Please design the frame of a hand winch for boat trailers. It carries everything and bolts to a flat pad, 140 mm long (x, line of pull) by 100 mm wide. All positions are from the pad's centre, z up.

- Pad bolts: M10 at x ±45.5, either on the centreline or 24 mm each side of it.
- Two sleeves, each 82 mm long, are clamped across the frame: one by an M10 bolt at x 45.5, z 72, the other by an M8 bolt at x -40.5, z 63.
- Drive shaft at x -10.9, z 39.4, in two bushes with 21.04 mm press seats, one each side. Its pinion drives a gear on the drum, which sets the shaft 65.15 mm from the M10 bolt.
- A 1.4 mm wire link hooks through the crank side (-y) at x -46, z 6, and pulls up with at most 55 N.

The drum turns on the M10 bolt and is 103 mm across. Worst rope load is 3,675 N along x, of which one side can see 3.1 kN. It lives outdoors in rain. We need 60,000 a year.

Two sides joined by a base, at 60,000 a year, suit one pressing: 3 mm S235, blanked, drawn to a U, trimmed and pierced, then tumbled and zinc plated. The walls' inner faces are 82 mm apart to suit the sleeves.

At the M10 bolt 3.1 kN bears on 10 × 3 mm, about 100 MPa, which S235 bears easily. The walls' top edge slopes from about 85 mm high at the drum to 73 mm at the other end, following the two bolts. An 8 mm lip runs round both base ends and stiffens them. Bends are 6 mm outside, 3 mm inside, one sheet thickness.

The base is 127 × 88 mm. It has two 11 mm holes on the centreline and four 11 × 15 mm slots, long across the pull, so either bolt pattern fits with some adjustment.

The bush seats are 21 mm and reamed in line, since one shaft runs through both. The bolt holes have 0.2 mm of play. The link's hole is 4 mm, in the crank-side wall only.

CAD program (FreeCAD, mm):

```python
"""Frame."""

from math import cos, radians, sin

import FreeCAD as App
import Part
from FreeCAD import Vector


def polar(r, angle):
    return Vector(r * cos(radians(angle)), 0, r * sin(radians(angle)))


PLATE, BASE_L, BASE_W, BASE_CORNER, FOOT_R, LIP_H = 3, 127, 88, 7, 6, 8
WALL_L, WALL_LOW, WALL_HIGH, WALL_CORNER = 112, 72, 87, 11
AXLE, AXLE_HOLE = Vector(45.5, 0, 72), 10.2
CENTRES, MESH_ANGLE = 65.15, 30  # 0.45 of backlash; the bearings' play moves the centres 0.3 either way
SHAFT = AXLE - polar(CENTRES, MESH_ANGLE)
PIVOT, PIVOT_HOLE = Vector(-40.5, 0, 63), 8.2
ANCHOR, ANCHOR_HOLE = Vector(-46, 0, 6), 4
MOUNT_X, MOUNT_Y, MOUNT_D, MOUNT_SLOT = 45.5, 24, 11, 15  # openings for M10 bolts
BUSH_D = 21


def tray(inset, height):
    """The frame's drawn form, so far inside its outer skin."""
    length, width = BASE_L - 2 * inset, BASE_W - 2 * inset
    body = Part.makeBox(length, width, height, Vector(-length / 2, -width / 2, inset))
    upright = [e for e in body.Edges if abs(e.tangentAt(e.FirstParameter).z) > 0.99]
    body = body.makeFillet(BASE_CORNER - inset, upright)
    foot = [e for e in body.Edges if abs(e.CenterOfMass.z - inset) < 0.01]
    return body.makeFillet(FOOT_R - inset, foot)


def slot(x, y):
    r, s = MOUNT_D / 2, (MOUNT_SLOT - MOUNT_D) / 2
    a, b = Vector(x + r, y - s, 0), Vector(x + r, y + s, 0)
    c, d = Vector(x - r, y + s, 0), Vector(x - r, y - s, 0)
    wire = Part.Wire([
        Part.LineSegment(a, b).toShape(),
        Part.Arc(b, Vector(x, y + s + r, 0), c).toShape(),
        Part.LineSegment(c, d).toShape(),
        Part.Arc(d, Vector(x, y - s - r, 0), a).toShape(),
    ])
    return Part.Face(wire).extrude(Vector(0, 0, PLATE))


end, wall = BASE_L, WALL_L / 2
points = [Vector(x, BASE_W, z) for x, z in (
    (-end, -1), (end, -1), (end, LIP_H), (wall, LIP_H), (wall, WALL_HIGH),
    (-wall, WALL_LOW), (-wall, LIP_H), (-end, LIP_H))]
outline = Part.Face(Part.makePolygon(points + points[:1])).extrude(Vector(0, -2 * BASE_W, 0))
# the edges that run along Y have their middle at y = 0
top = [e for e in outline.Edges
       if abs(e.CenterOfMass.y) < 0.01 and e.CenterOfMass.z > LIP_H + 1]
outline = outline.makeFillet(WALL_CORNER, top)
inner = [e for e in outline.Edges
         if abs(e.CenterOfMass.y) < 0.01
         and abs(e.CenterOfMass.x) < wall + 1 and e.CenterOfMass.z < LIP_H + 1]
outline = outline.makeFillet(1.5, inner)

part = tray(0, WALL_HIGH).cut(tray(PLATE, WALL_HIGH)).common(outline)
for at, d in ((AXLE, AXLE_HOLE), (PIVOT, PIVOT_HOLE), (SHAFT, BUSH_D)):
    part = part.cut(Part.makeCylinder(d / 2, 2 * BASE_W, at - Vector(0, BASE_W, 0), Vector(0, 1, 0)))
part = part.cut(Part.makeCylinder(ANCHOR_HOLE / 2, BASE_W, ANCHOR, Vector(0, -1, 0)))
for x in (-MOUNT_X, MOUNT_X):
    for y in (-MOUNT_Y, MOUNT_Y):
        part = part.cut(slot(x, y))
    part = part.cut(Part.makeCylinder(MOUNT_D / 2, PLATE, Vector(x, 0, 0)))

result = part.removeSplitter()
Part.show(result)
```
